This disc crowns the vision head of a soccer robot, where it ties together the tips of three upright blades and carries a stuck-on marker of 146 mm diameter. The blade tips come up through it on a circle of 92.5 mm radius about the head's axis, at −90°, 30° and 150°, each 9 mm wide along the radius and 1.5 mm thick; at the centre it rests on a three-armed hub that reaches 34 mm out, over an M4 cap screw with a 7 mm head that must stay within reach once the marker is peeled off. It bears little more than its own weight and an occasional hit from a ball, and two are made each year.

With so little load, weight at the top of the robot matters more than strength, so the disc is cut from 2 mm ABS sheet. It weighs about 70 g. Two a year call for a cutting file and no tool.

Three slots of 9.4 x 2 mm take the blade tips with 0.2 mm to spare at each end and 0.25 mm on each face. That is close enough to keep the blades evenly spaced, yet the disc still drops on by hand.

The slots end at 97.2 mm radius. A diameter of 204 mm leaves a rim of almost 5 mm outside them, so a knocked blade doesn't easily break out.

An 8 mm hole in the middle lets the screw and its key through. The marker covers it. The disc is glued to the hub, which needs no more holes.

CAD program (build123d, mm):

```python
"""Top disc."""

from build123d import *

BLADES = (-90, 30, 150)
BLADE = 1.5
BLADE_OUT = 97
BLADE_POST = 9
HUB_SINK = (8, 4.5)
DISC_D = 204
DISC = 2


def holes(d, points):
    """Round holes in the open sketch."""
    with Locations(*points):
        Circle(d / 2, mode=Mode.SUBTRACT)


with BuildPart() as disc:
    with BuildSketch():
        Circle(DISC_D / 2)
        holes(HUB_SINK[0], [(0, 0)])  # the M4 cap screw comes out here, under the marker
        with PolarLocations(BLADE_OUT - BLADE_POST / 2, len(BLADES), BLADES[0]):
            Rectangle(BLADE_POST + 0.4, BLADE + 0.5, mode=Mode.SUBTRACT)
    extrude(amount=DISC)

result = disc.part
```
